An arm beside a robot's wrist steadies the tilting hand and carries a gear train to it. x runs back from the tilt axis, y outward from the wrist's middle plane.
- Wrist body: flat seat at y 54, x 108 to 207, 72 up and down, with a 56 bore at x 155.
- Hand: face at y 76, turning 130 degrees each way; further than 88 from the tilt axis its round nose reaches y 78; inside the face a seal, then an 80 × 100 × 10 ball bearing at y 56 to 66, both centred on x 0.
- Two shafts, at x 0 and 155: ball bearings 52 × 20.6 with outer faces at y 101; needle cups 42 × 12 from y 31.
- On them 18-tooth gears, and between them a 44-tooth idler on a fixed 35 pin, module 2.5, y 107 to 131, in grease.
- Load at x 0: 5.5 kN across the arm.
- Up to 80 °C. Weight counts. 1,000 a year.

Weight and the closed gear room call for an A356 sand casting. The gears lie in a pocket 26 deep, open outward under a cover. It clears the gear at x 155 by 4 and the idler by 3.5. Its floor is 26 thick and stays 4 off the hand's turning face, but only 2 off the hand's nose near the ends of the tilt.

At x 0 a stub of 80.01 enters the hand's bearing. The shafts' ball bearings sit 0.04 tight, because aluminium outgrows a steel ring of 52 by about 0.03 at 80 °C. Circlips hold them.

At x 155 a pilot of 55.96, 23 long, centres the arm in the wrist body, and four M8 screws on hardened washers clamp it. A pilot alone would let the load turn the arm: 5.5 kN at 155. A 12 mm dowel 42 from the pilot's centre stops that. It takes 20 kN at most, or 180 MPa in shear, before the screws' friction helps.

The model, in CadQuery:

```python
"""Side arm. Outward is -y here, so the brief's y 54 lies at y = -54."""

import math
import cadquery as cq

BORE, OUTSIDE, WIDTH = range(3)  # of a bearing
STOCK, DRAFT, LEAD = 3, 1.5, 0.5  # machining stock on castings, their draft, lead-in chamfer
PLAY = 0.04
RING_PRESS = 0.01
ALLOY_PRESS = 0.04
LIGHT_PRESS = 0.02
PITCH = {5: 0.8, 8: 1.25}
CLEARANCE = {8: 9}
WASHER_SEAT = {8: 15.5}
B6007 = (35, 62, 14)
HK3512 = (35, 42, 12)
B3205 = (25, 52, 20.6)
B6816 = (80, 100, 10)
BEND_SEAL = (80, 100, 10)
CLIP_GROOVE = {52: 55, 62: 65}
CLIP_SLOT = 2.15
TWIST_CROSS = 155
NECK_NEAR = -54
NEAR_INSIDE = -80
NEAR_FLOOR = -106
POCKET_DEEP = 26
NEAR_ARM = [(0, 0, 86), (45, -20, 66), (TWIST_CROSS, 0, 40), (45, 20, 66)]
NEAR_POCKET = [(0, 0, 68), (TWIST_CROSS / 2, 0, 61), (TWIST_CROSS, 0, 29), (TWIST_CROSS / 2, 0, 61)]
NEAR_COVER_SCREWS = [(x, s * z) for s in (1, -1) for x, z in ((-68, 38), (0, 78), (70, 71), (150, 39.5))]
SIDE_ARM_SCREWS = [(x, s * z) for s in (1, -1) for x, z in ((174, 45), (194, 34))]
SIDE_ARM_PILOT, SIDE_ARM_FOOT, SIDE_SCREW_SEAT = (56, 23), -68, -66.5
SIDE_DOWEL = (12, 32)
SIDE_DOWEL_AT = (159, -42)
SIDE_DOWEL_BOSS = (12, 26)
TILT_NEAR = -76
SHAFT_SEAT = 101
SHAFT_PASS = HK3512[OUTSIDE] - ALLOY_PRESS
IDLER_PILOT = 5
IDLER_THREAD = (8, 15)


def polar(radius, angle, about=(0, 0)):
    return about[0] + radius * math.cos(math.radians(angle)), about[1] + radius * math.sin(math.radians(angle))


def tangents(circles):
    """For each circle of an outline: where the belt meets it, the middle of its arc, and where the belt leaves it."""
    normals = []
    for (u0, v0, r0), (u1, v1, r1) in zip(circles, circles[1:] + circles[:1]):
        normals.append(math.degrees(math.atan2(v1 - v0, u1 - u0) - math.acos((r0 - r1) / math.hypot(u1 - u0, v1 - v0))))
    arcs = []
    for k, (u, v, r) in enumerate(circles):
        sweep = (normals[k] - normals[k - 1]) % 360
        arcs.append([polar(r, normals[k - 1] + sweep * share, (u, v)) for share in (0, 0.5, 1)])
    return arcs


def across(level):
    """A workplane across y, in x and z, that looks outward."""
    return cq.Workplane("XZ", origin=(0, level, 0))


def slab(circles, start, end, draft=0):
    """One circle, or a belt round several, extruded inward along y; it narrows by its draft."""
    if len(circles) == 1:
        x, z, r = circles[0]
        outline = across(start).center(x, z).circle(r)
    else:
        arcs = tangents(circles)
        outline = across(start).moveTo(*arcs[0][0])
        for arc, following in zip(arcs, arcs[1:] + arcs[:1]):
            outline = outline.threePointArc(arc[1], arc[2]).lineTo(*following[0])
        outline = outline.close()
    return outline.extrude(start - end, taper=draft)


def revolved(x, profile):
    """A body of revolution about the line along y at x, from its corners (radius, y)."""
    return cq.Workplane("XY", origin=(x, 0, 0)).polyline(profile).close().revolve(360, (0, 0, 0), (0, 1, 0))


def drilled(level, places, d, depth):
    """Flat-bottomed holes, inward from a level."""
    return across(level).pushPoints(places).circle(d / 2).extrude(-depth)


def tap(body, level, places, m, depth):
    """Blind tapped holes: the thread, and the core hole two pitches deeper."""
    core = round(m - PITCH[m] + 0.01, 1)
    return body.cut(drilled(level, places, m, depth)).cut(drilled(level, places, core, depth + 2 * PITCH[m]))


SIDE_FOOT = [(TWIST_CROSS, 0, 35), (*SIDE_DOWEL_AT, SIDE_DOWEL_BOSS[0]), (174, -45, 9), (194, -34, 9), (194, 34, 9), (174, 45, 9)]
SUPPORT_DEEP, SIDE_CUP, SIDE_SHAFTS = BEND_SEAL[WIDTH] + B6816[WIDTH], NECK_NEAR + SIDE_ARM_PILOT[1], [(TWIST_CROSS, 0), (0, 0)]
SUPPORT_STUB = [(B6816[BORE] + 6, 0, TILT_NEAR - NEAR_INSIDE), (B6816[BORE] + RING_PRESS, TILT_NEAR - NEAR_INSIDE, TILT_NEAR - NEAR_INSIDE + SUPPORT_DEEP)]

# the casting
face = NEAR_FLOOR - POCKET_DEEP
arm = slab(NEAR_ARM, face - STOCK, NEAR_INSIDE, DRAFT).faces(">Y").edges().fillet(5)
arm = arm.union(slab([(TWIST_CROSS, 0, 36)], NEAR_INSIDE - 8, SIDE_ARM_FOOT + 1, 2))
arm = arm.union(slab(SIDE_FOOT, SIDE_ARM_FOOT, NECK_NEAR + STOCK, 2))
for at in SIDE_SHAFTS:
    arm = arm.union(slab([(*at, SIDE_ARM_PILOT[0] / 2 + STOCK)], NECK_NEAR - 2, SIDE_CUP + STOCK, DRAFT))
arm = arm.union(slab([(0, 0, SUPPORT_STUB[0][0] / 2 + 0.5)], NEAR_INSIDE - 1, NEAR_INSIDE + SUPPORT_STUB[1][2] + STOCK, DRAFT))

# the cover's face and the gear pocket
arm = arm.cut(across(face).center(TWIST_CROSS / 2, 0).circle(200).extrude(5))
arm = arm.cut(slab(NEAR_POCKET, face, NEAR_FLOOR))

# the turned noses, and the stub of the support's bearing and seal
nose, stub, stub_end = (SIDE_ARM_PILOT[0] - PLAY) / 2, SUPPORT_STUB[1][0] / 2, TILT_NEAR + SUPPORT_DEEP
nose_end = [(nose, SIDE_CUP - LEAD), (nose - LEAD, SIDE_CUP), (0, SIDE_CUP), (0, 0), (65, 0)]
arm = arm.cut(revolved(TWIST_CROSS, [(65, NECK_NEAR), (nose, NECK_NEAR), *nose_end]))
arm = arm.cut(revolved(0, [
    (65, TILT_NEAR), (stub, TILT_NEAR),
    (stub, stub_end - LEAD), (stub - LEAD, stub_end),
    (nose, stub_end), *nose_end,
]))

# the shafts' bores: bearing seat with its circlip groove, passage, and needle bearing seat
seat, groove, passage = (B3205[OUTSIDE] - ALLOY_PRESS) / 2, CLIP_GROOVE[B3205[OUTSIDE]] / 2, SHAFT_PASS / 2
for x, _ in SIDE_SHAFTS:
    arm = arm.cut(revolved(x, [
        (0, NEAR_FLOOR), (seat + LEAD, NEAR_FLOOR), (seat, NEAR_FLOOR + LEAD),
        (seat, -SHAFT_SEAT - CLIP_SLOT), (groove, -SHAFT_SEAT - CLIP_SLOT),
        (groove, -SHAFT_SEAT), (seat, -SHAFT_SEAT),
        (seat, -SHAFT_SEAT + B3205[WIDTH]), (passage, -SHAFT_SEAT + B3205[WIDTH]),
        (passage, SIDE_CUP - LEAD), (passage + LEAD, SIDE_CUP), (0, SIDE_CUP),
    ]))

# the idler's pilot and thread
pilot, pilot_floor = B6007[BORE] / 2, NEAR_FLOOR + IDLER_PILOT
arm = arm.cut(revolved(TWIST_CROSS / 2, [
    (0, NEAR_FLOOR), (pilot + LEAD, NEAR_FLOOR), (pilot, NEAR_FLOOR + LEAD),
    (pilot, pilot_floor), (0, pilot_floor),
]))
arm = tap(arm, pilot_floor, [(TWIST_CROSS / 2, 0)], *IDLER_THREAD)

# the cover's threads
arm = tap(arm, face, NEAR_COVER_SCREWS, 5, 12)

# the foot's screws and dowel
arm = arm.cut(drilled(SIDE_SCREW_SEAT, SIDE_ARM_SCREWS, CLEARANCE[8], NECK_NEAR - SIDE_SCREW_SEAT))
arm = arm.cut(drilled(SIDE_SCREW_SEAT - 5, SIDE_ARM_SCREWS, WASHER_SEAT[8], 5))
arm = arm.cut(drilled(SIDE_ARM_FOOT, [SIDE_DOWEL_AT], SIDE_DOWEL[0] - LIGHT_PRESS, NECK_NEAR - SIDE_ARM_FOOT))

result = arm
```
